A short shaft has to carry the drive from a gearbox into the floor roller of a cleaning robot. The roller is pulled off it sideways by hand for cleaning, so that end must slide freely. Measured from the shaft's roller end:
- roller's socket: 4.6 mm square, corners rounded 0.5, from −0.6 to 6.0 mm
- felt ring, bored 6 mm: 6.5 to 9.5 mm
- bronze bush, bored 6.04 mm: 10.5 to 16.5 mm
- output gear, 17 teeth of module 0.6, bored 3.98 mm: 16.6 to 21.1 mm
- gearbox cover: 21.7 mm.

It turns at 1,400 rpm, either way, with a peak torque of 0.1 N m. Fine dust and hair reach the felt. Yearly need: 300,000.

The neighbours ask for three sections. The felt and the bush run on 6 mm. The roller end is a 4.4 mm square, 6 mm long, which leaves 0.2 mm in the socket, so a hand can slide the roller off and on.

The gear's root circle is only 8.7 mm, which is why its bore is small. I step the shaft down to 4 mm at 16.6 mm, and the shoulder stops the gear in its place when it is pressed on. The seat is 4.9 mm long, so the shaft ends at 21.5, just clear of the cover.

The neck is the weakest section: 16 × 100 / (π × 4³) = 8 MPa in torsion. The gear's tooth force of 20 N acts about 2.6 mm outside the bush, so bending is small too.

Low-carbon steel, cold headed, forms the square and the step without cutting. Chamfers of 0.4 mm lead into socket and gear.

CAD program (build123d, mm):

```python
"""Roller axle."""

import math
from build123d import *

DRAFT = 1.0
SHAFT = 6
SQUARE = 4.4
SQUARE_L = 6
AXLE_L = 21.5
GEAR_SEAT = 4
GEAR_SEAT_L = 4.9


class Via(tuple):
    """A point that an arc passes through."""


def figure(*corners):
    """A closed outline through corners (x, y); a third number rounds that corner."""
    path = []
    for k, c in enumerate(corners):
        if len(c) == 3 and c[2] > 0:
            p = Vector(c[:2])
            a, b = ((Vector(n[:2]) - p).normalized() for n in (corners[k - 1], corners[(k + 1) % len(corners)]))
            half = math.radians(a.get_angle(b)) / 2
            back, sag = c[2] / math.tan(half), c[2] / math.sin(half) - c[2]
            path += [tuple(p + a * back), Via(p + (a + b).normalized() * sag), tuple(p + b * back)]
        else:
            path.append(c if isinstance(c, Via) else tuple(c[:2]))
    edges = []
    for k, p in enumerate(path):
        before, after = path[k - 1], path[(k + 1) % len(path)]
        if isinstance(p, Via):
            edges.append(Edge.make_three_point_arc(before, tuple(p), after))
        elif not isinstance(after, Via) and (Vector(p) - Vector(after)).length > 1e-5:
            edges.append(Edge.make_line(p, after))
    face = Face(Wire(edges))
    return face if face.normal_at().Z > 0 else -face


def rect(x0, x1, y0, y1, r=0, grow=0):
    (x0, x1), (y0, y1) = sorted((x0, x1)), sorted((y0, y1))
    return figure((x0 - grow, y0 - grow, r), (x1 + grow, y0 - grow, r), (x1 + grow, y1 + grow, r), (x0 - grow, y1 + grow, r))


def oblong(at, w, h, r=0):
    return rect(at[0] - w / 2, at[0] + w / 2, at[1] - h / 2, at[1] + h / 2, r)


def disc(r, at=(0, 0)):
    return Face(Wire.make_circle(r, Plane((*at, 0))))


def merged(*faces, less=()):
    shape = Sketch() + list(faces)
    return (shape - list(less) if less else shape).face()


def drafted(face, z0, z1, draft=DRAFT, plane=Plane.XY):
    """The outline at z0, drawn to z1 and narrowing by the draft."""
    way = math.copysign(1, z1 - z0)
    body = Solid.extrude(Pos(0, 0, z0) * face, (0, 0, z1 - z0))
    if draft:
        walls = [f for f in body.faces() if abs(f.normal_at().Z) < 0.5]
        body = body.draft(walls, Plane((0, 0, z0), z_dir=(0, 0, way)), draft)
    return body if plane is Plane.XY else plane.location * body


def pad(faces, z0, z1, draft=DRAFT, plane=Plane.XY, mode=Mode.ADD):
    add([drafted(f, z0, z1, draft, plane) for f in (faces if isinstance(faces, list) else [faces])], mode=mode)


def pocket(faces, z0, z1, draft=DRAFT, plane=Plane.XY):
    pad(faces, z0, z1, draft, plane, Mode.SUBTRACT)


def cut(*bodies):
    add(list(bodies), mode=Mode.SUBTRACT)


def spun(*corners, at=(0, 0)):
    """A body of revolution about z from its half section (r, z)."""
    return Pos(*at) * Solid.revolve(Plane.XZ.location * figure(*corners), 360, Axis.Z)


SHAFT_TAP = 6


def shaft_section(*end):
    """From the square end on z = 0 to the corners (r, z) of the other end."""
    return [(0, 0), (SHAFT / 2 - 0.4, 0), (SHAFT / 2, 0.4), *end, (0, end[-1][1])]


ROLLER_AXLE_SECTION = shaft_section((SHAFT / 2, AXLE_L - GEAR_SEAT_L), (GEAR_SEAT / 2, AXLE_L - GEAR_SEAT_L), (GEAR_SEAT / 2, AXLE_L - 0.4), (GEAR_SEAT / 2 - 0.4, AXLE_L))
section = ROLLER_AXLE_SECTION
square = SQUARE
tapped = False

with BuildPart() as shaft:
    add(spun(*section))
    pocket(merged(disc(SHAFT), less=[oblong((0, 0), square, square)]), 0, SQUARE_L, 0)
    if tapped:
        cut(spun((0, 0), (1.25, 0), (1.25, SHAFT_TAP), (1.025, SHAFT_TAP), (1.025, SHAFT_TAP + 1), (0, SHAFT_TAP + 1.6)))

result = shaft.part
```
